This body hangs a three-arm picking robot from a ceiling frame. Datum: mounting face and vertical centre line.

- Frame: three M12 bolts on 600.5 mm.
- Three drives, 120° apart. Each output axis is level, 200 mm out and 183 mm down, square to its arm's radial mid-plane. The drive seats 44 mm from that plane, with a 110 mm pilot and four M8 on 130 mm. Each: 18 kg, 268 N m, and 620 N m when its arm strikes a stop at full speed.
- The arm's hub reaches 22 mm toward the drive.
- Stops per arm: M14 × 1.5 at (−9.5, 67) and (−35, −59.5) mm, outward and up from the axis; 16 kN each.
- Zeroing: a 6 mm pin through arm and cheek, 64 mm from the axis, holds each arm 30° below level.
- Three wall plates of 2 mm sheet, 150 × 130 mm, each on four M3 screws, close the fitters' openings.
- A cable drum on top: 216 mm foot, six M5 on 144 mm. Its socket needs an 82 × 35 mm cut-out. Beside the socket go an M5 earth screw and a 14 mm hole for the earth lead.

A 17 mm cable bundle runs from the socket to each drive, within fitters' reach. Limit 45 kg. Dry hall. 200 a year, no dies.

At 200 a year without dies, a hollow body with three accurate shoulders suits a sand casting. Grey iron is cheap, holds the stop threads well and fits the 45 kg allowance at about 36 kg by estimate.

Each drive gets a cheek whose outer face lies 25 mm from the arm's mid-plane, 3 mm clear of the hub. With the seat at 44 mm, at least 19 mm of cheek is left at the M14 stops, which gives them a long thread. Both stop holes are drilled and tapped right through the cheek into the drive's pocket. Past the seat's edge the cheek is 3 mm thicker: holes only 19 mm deep would leave a skin over 9.5 mm of the upper one's 14 mm width and 2 mm of the lower one's, and the tap would have no run-out. Most other walls are 8 mm.

The top plate is 15 mm thick. Its three mounting pads stand 5 mm higher, so the frame touches only the pads. The middle is hollow, and a passage leads from it to each drive's pocket for the cables. Three 112 × 92 mm wall openings let a fitter reach them, and they support the middle core in the mould.

The top and cheeks are milled after casting, and the base is painted.

The part in FreeCAD (millimetres):

```python
"""Base."""

import FreeCAD as App
import Part
from FreeCAD import Vector
from math import acos, cos, pi, radians, sin, tan

LEGS = (0, 120, 240)
SHOULDER_R, SHOULDER_DROP = 200, 183
LEAD_IN = 0.5
EDGE_BREAK = 0.4  # on the castings' cut edges that a hand or cable meets
SHEET = 2
CORNERS = ((-1, -1), (1, -1), (1, 1), (-1, 1))
MOUNT_PCD, MOUNT_TURN, MOUNT_HOLE = 600.5, 13.5, 13
PLATE_TOP, PLATE_UNDER, PLATE_SWEEP = -5, -20, 230
EAR_X, EAR_Y, EAR_R, PAD_Y = -70, -280, 40, -234
WALL, WALL_X, BELLY_Z, SWEEP_Y = 8, -105, -222, (-131, -105)
POST_X, POST_Y, BAY_Y, WEB_X = -30, -265, -135, -68
WINDOW_Y, WINDOW_Z, WINDOW_L, WINDOW_H = -194, -61, 94, 38
CHEEK_X, CHEEK_Y, CHEEK_TOP, CHEEK_UNDER, CHEEK_HEEL_X = -25, -275, -100, -260, -9
POCKET_Y, POCKET_Z, POCKET_FLOOR_X, POCKET_CORNER = (-267, -132), (-251, -108), -47, 15
SEAT, SEAT_W, SEAT_H, SEAT_CORNER = 44, 120, 129, 11  # gearbox seat, from the arm's middle plane
CABLE_WAY_X, CABLE_WAY_Y, CABLE_WAY_Z = (-50, -27), (-138, -115), (-160, -112)  # widens from the pocket into the hollow
HATCH_Y, HATCH_Z, HATCH_W, HATCH_H, HATCH_CORNER = -24, -132, 150, 130, 10
HATCH_SINK, HATCH_GAP, HATCH_LAP = 1.5, 0.75, 19
HATCH_SCREWS = [(i * (HATCH_W / 2 - HATCH_CORNER), j * (HATCH_H / 2 - HATCH_CORNER)) for i, j in CORNERS]
EARTH_AT = (-5, -45)
EARTH_WAY = (28, -45)
EARTH_WAY_D = 14
ZERO_D, ZERO_R, ZERO_ANGLE = 6, 64, 30
STOPS = [(-9.5, 67), (-35, -59.5)]  # outward and upward from the shoulder axis
STOP_THREAD = 14
DRUM_D = 206
DRUM_FOOT = -7
DRUM_FLARE = 5
DRUM_SEAT_D = DRUM_D + 2 * DRUM_FLARE + 0.3
DRUM_PCD = 144
CUT_OUT_L, CUT_OUT_W, CUT_OUT_CORNER = 82, 35, 5.5
CONNECTOR_SCREWS = [(i * 103 / 2, j * 32 / 2) for i, j in CORNERS]
GEARBOX_PCD = 130
PILOT_D = 110
X, Z = Vector(1, 0, 0), Vector(0, 0, 1)


def at_height(z):
    return App.Placement(Vector(0, 0, z), App.Rotation())


def across(x):
    """The upright plane at x, drawn on in (y, z)."""
    return App.Placement(Vector(x, 0, 0), App.Rotation(Vector(0, 1, 0), Z, X, "ZXY"))


def facing_out(x, y, z):
    """An upright plane that faces -x, drawn on in (-y, z) from its origin."""
    return App.Placement(Vector(x, y, z), App.Rotation(Vector(0, -1, 0), Z, Vector(-1, 0, 0), "ZXY"))


def shoulder(offset):
    return facing_out(-offset, -SHOULDER_R, -SHOULDER_DROP)


HATCH = facing_out(WALL_X + HATCH_SINK, HATCH_Y, HATCH_Z)


def polar(r, angle):
    return r * cos(radians(angle)), r * sin(radians(angle))


def bolt_circle(d, count, start=0):
    return [polar(d / 2, start + 360 * i / count) for i in range(count)]


def threefold(corners):
    """The corners of one leg, repeated for all three."""
    return [(x * cos(a) - y * sin(a), x * sin(a) + y * cos(a), *r) for a in map(radians, LEGS) for x, y, *r in corners]


def on_legs(shape):
    """The shape of one leg, repeated for all three."""
    return [shape.rotated(Vector(0, 0, 0), Z, leg) for leg in LEGS]


def outline(corners, plane=App.Placement()):
    """A face through corners (x, y), or (x, y, radius) where a corner is rounded."""
    spots = [plane.multVec(Vector(c[0], c[1], 0)) for c in corners]
    ends = []
    for i, (corner, spot) in enumerate(zip(corners, spots)):
        if len(corner) == 2:
            ends.append((spot, spot, spot))
            continue
        back, on = (spots[i - 1] - spot).normalize(), (spots[(i + 1) % len(spots)] - spot).normalize()
        half, radius = acos(back.dot(on)) / 2, corner[2]
        middle = spot + (back + on).normalize() * (radius / sin(half) - radius)
        ends.append((spot + back * (radius / tan(half)), middle, spot + on * (radius / tan(half))))
    edges = []
    for (a, middle, b), (c, _, _) in zip(ends, ends[1:] + ends[:1]):
        if (a - b).Length > 1e-6:
            edges.append(Part.Arc(a, middle, b).toShape())
        if (b - c).Length > 1e-6:
            edges.append(Part.LineSegment(b, c).toShape())
    return Part.Face(Part.Wire(edges))


def oblong(xs, ys, radius):
    return [(xs[0], ys[0], radius), (xs[1], ys[0], radius), (xs[1], ys[1], radius), (xs[0], ys[1], radius)]


def raise_by(face, height):
    return face.extrude(Z * height)


def edges_at(shape, axis, position):
    """The edges whose centres lie at that position along the axis."""
    return [e for e in shape.Edges if abs(e.CenterOfMass.dot(axis) - position) < 0.01]


def hole(spot, radius, depth, plane=App.Placement()):
    """A drill that goes down into the plane at (x, y) or (x, y, z)."""
    return Part.makeCylinder(radius, depth, plane.multVec(Vector(*spot)), plane.Rotation.multVec(-Z))


def lead_in_hole(spot, radius, depth, plane=App.Placement()):
    """A hole whose rim has a 45 degree lead-in."""
    sink = Part.makeCone(radius + LEAD_IN, radius, LEAD_IN, plane.multVec(Vector(*spot)), plane.Rotation.multVec(-Z))
    return hole(spot, radius, depth, plane).fuse(sink).removeSplitter()


def on_next_wall(x, distance):
    """The y at x on the next leg's wall plane, which lies that distance from the centre."""
    return (x * cos(radians(60)) - distance) / sin(radians(60))


def ear_corners():
    return [(EAR_X - EAR_R, EAR_Y - EAR_R, EAR_R), (EAR_X + EAR_R, EAR_Y - EAR_R, EAR_R)]


def plate_corners():
    return threefold(ear_corners() + [(POST_X, on_next_wall(POST_X, EAR_R - EAR_X), PLATE_SWEEP)])


def seat_corners():
    return oblong((-SEAT_W / 2, SEAT_W / 2), (-SEAT_H / 2, SEAT_H / 2), SEAT_CORNER)


def hatch_corners(grow=0):
    w, h = HATCH_W / 2 + grow, HATCH_H / 2 + grow
    return oblong((-w, w), (-h, h), HATCH_CORNER + max(grow, 0))


def cut_out_corners():
    x, y = CUT_OUT_L / 2, CUT_OUT_W / 2
    return oblong((-x, x), (-y, y), CUT_OUT_CORNER)


def mounting_pad():
    back = PAD_Y - PLATE_TOP
    pad = raise_by(outline(ear_corners() + [(EAR_X + EAR_R, back), (EAR_X - EAR_R, back)], at_height(2 * PLATE_TOP)), -2 * PLATE_TOP)
    return pad.makeChamfer(-PLATE_TOP, [e for e in edges_at(pad, Z, 0) if abs(e.CenterOfMass.y - back) < 0.01])


def ear_blend():
    """The fillet between a post and the ear that it carries."""
    corners = [(-4, 0), (0, 0, 3), (0, -4), (1, -4), (1, 1), (-4, 1)]
    return outline([(POST_Y + y, PLATE_UNDER + z, *r) for y, z, *r in corners], across(WEB_X - 33)).extrude(X * 66)


def cheek():
    """The box that holds one gearbox; its underside sweeps up into the belly."""
    proud = CHEEK_X - POST_X - WALL_X
    side = [(-90, CHEEK_TOP), (CHEEK_Y, CHEEK_TOP, 9), (CHEEK_Y, CHEEK_UNDER + 22), (CHEEK_Y + 9, CHEEK_UNDER),
            (SWEEP_Y[0], CHEEK_UNDER, 28), (SWEEP_Y[1], BELLY_Z, 28), (-80, BELLY_Z), (-80, BELLY_Z + WALL)]
    box = outline(side, across(WALL_X)).extrude(X * (CHEEK_HEEL_X - WALL_X))
    box = box.makeFillet(2, edges_at(box, X, WALL_X))
    swept_by_arm = [(CHEEK_X, CHEEK_Y - 5), (0, CHEEK_Y - 5), (0, on_next_wall(0, proud)), (CHEEK_X, on_next_wall(CHEEK_X, proud), 20)]
    return box.cut(raise_by(outline(swept_by_arm, at_height(CHEEK_UNDER)), CHEEK_TOP - CHEEK_UNDER))


def leg_hollows():
    """What is cored out of one leg: a bay on each side of the web, its window, the gearbox pocket, the relief at the arm, the hatch."""
    window = oblong((WINDOW_Y - WINDOW_L / 2, WINDOW_Y + WINDOW_L / 2), (WINDOW_Z - WINDOW_H / 2, WINDOW_Z + WINDOW_H / 2), WINDOW_H / 2)
    bays = outline(window, across(WEB_X - WALL)).extrude(X * (2 * WALL))
    for side in (-1, 1):
        floor = WEB_X + side * WALL / 2
        bay = outline(oblong((POST_Y + WALL, BAY_Y - 2 - 2 * side), (CHEEK_TOP, PLATE_UNDER), 4), across(floor)).extrude(X * (45 * side))
        bays = bays.fuse(bay.makeFillet(3, edges_at(bay, X, floor)))
    bays = bays.removeSplitter()
    rims = [e for e in edges_at(bays, X, WEB_X - WALL / 2) + edges_at(bays, X, WEB_X + WALL / 2)
            if abs(e.CenterOfMass.y - WINDOW_Y) < WINDOW_L / 2 + 0.1 and abs(e.CenterOfMass.z - WINDOW_Z) < WINDOW_H / 2 + 0.1]
    bays = bays.makeFillet(2.5, rims)

    pocket = outline(oblong(POCKET_Y, POCKET_Z, POCKET_CORNER), across(POCKET_FLOOR_X)).extrude(X * (WALL_X - 1 - POCKET_FLOOR_X))
    pocket = pocket.makeFillet(3, edges_at(pocket, X, POCKET_FLOOR_X))

    sections = []
    for depth in (0, 5):
        inset = depth * tan(radians(40))
        w, h = 110 / 2 - inset, 106 / 2 - inset
        sections.append(outline(oblong((8 - w, 8 + w), (8 - h, 8 + h), 10 - inset), shoulder(depth - CHEEK_X - 1)).OuterWire)
    relief = Part.makeLoft(sections, True, True)
    relief = relief.makeFillet(3, edges_at(relief, X, CHEEK_X + 1 - 5))

    hatch = outline(hatch_corners(-HATCH_LAP), HATCH).translated(X * -WALL).extrude(X * (2 * WALL))
    return [bays, pocket, relief, hatch]


def base_room():
    """The hollow middle, and a cable way to each gearbox pocket"""
    inner, end = WALL_X + WALL, POCKET_Y[1] + WALL
    way = [outline(oblong((inner, x), CABLE_WAY_Z, 8), App.Placement(Vector(0, y, 0), App.Rotation(X, 90))).OuterWire
           for x, y in zip(CABLE_WAY_X, CABLE_WAY_Y)]
    plan = threefold([(inner, end, 6), (2 * (end * sin(radians(60)) - inner), end, 20)])
    room = raise_by(outline(plan, at_height(BELLY_Z + WALL)), PLATE_UNDER - BELLY_Z - WALL)
    room = room.makeFillet(3, edges_at(room, Z, BELLY_Z + WALL) + edges_at(room, Z, PLATE_UNDER))
    return room.fuse(on_legs(Part.makeLoft(way, True, True))).removeSplitter()


def base_casting():
    """The base before any machining, without its stock."""
    plate = raise_by(outline(plate_corners(), at_height(PLATE_UNDER)), PLATE_TOP - PLATE_UNDER).removeSplitter()
    plate = plate.makeFillet(4.5, edges_at(plate, Z, PLATE_UNDER))
    plate = plate.makeFillet(3, edges_at(plate, Z, PLATE_TOP))
    walls = threefold([(WALL_X, POST_Y, 2), (POST_X, POST_Y, 2), (POST_X, on_next_wall(POST_X, -WALL_X))])
    casting = plate.fuse(raise_by(outline(walls, at_height(BELLY_Z)), PLATE_UNDER + WALL - BELLY_Z)).removeSplitter()
    for part in (mounting_pad(), ear_blend(), cheek()):
        casting = casting.fuse(on_legs(part)).removeSplitter()
    for hollow in leg_hollows():
        casting = casting.cut(on_legs(hollow))
    return casting.cut(base_room()).removeSplitter()


base = base_casting()
# The rims of drum seat, cut-out and plate seats are broken like the pads, and drawn square
base = base.cut(Part.makeCylinder(DRUM_SEAT_D / 2, -DRUM_FOOT, Vector(0, 0, DRUM_FOOT)))
base = base.cut([hole(spot, MOUNT_HOLE / 2, 1 - PLATE_UNDER) for spot in bolt_circle(MOUNT_PCD, 3, -90 - MOUNT_TURN)])
rims = [e for e in edges_at(base, Z, 0) if isinstance(e.Curve, Part.Circle)]
rims += [e for e in edges_at(base, Z, PLATE_UNDER) if abs(e.Length - pi * MOUNT_HOLE) < 0.001]
base = base.makeChamfer(EDGE_BREAK, rims)

cuts = [hole(spot, 5 / 2, 1 - PLATE_UNDER) for spot in bolt_circle(DRUM_PCD, 6) + [EARTH_AT]]
# Panel face for a bulkhead housing of size 16B
cuts.append(raise_by(outline(cut_out_corners(), at_height(PLATE_UNDER)), -PLATE_UNDER))
cuts += [hole(spot, 4 / 2, 1 - PLATE_UNDER) for spot in CONNECTOR_SCREWS]
cuts.append(lead_in_hole((*EARTH_WAY, DRUM_FOOT), EARTH_WAY_D / 2, -PLATE_UNDER))
base = base.cut(cuts)

seat = shoulder(SEAT)
base = base.cut(on_legs(outline(seat_corners(), seat).extrude(X * -WALL)))
base = base.cut(on_legs(outline(hatch_corners(HATCH_GAP), HATCH).extrude(X * -SHEET)))
holes = [lead_in_hole((0, 0), PILOT_D / 2, SEAT + CHEEK_X + 3, seat)]
holes += [hole(spot, 8 / 2, SEAT + CHEEK_X + 1, seat) for spot in bolt_circle(GEARBOX_PCD, 4, 45)]
# right through, also where the cheek is thicker past the seat's edge
holes += [hole((x, y, WALL), STOP_THREAD / 2, WALL + SEAT + CHEEK_X + 1, seat) for x, y in STOPS]
holes.append(hole(polar(ZERO_R, -ZERO_ANGLE), ZERO_D / 2, SEAT + CHEEK_X + 1, seat))
holes += [hole(spot, 3 / 2, WALL, HATCH) for spot in HATCH_SCREWS]
base = base.cut([tool for drill in holes for tool in on_legs(drill)])

result = base.removeSplitter()
Part.show(result)
```
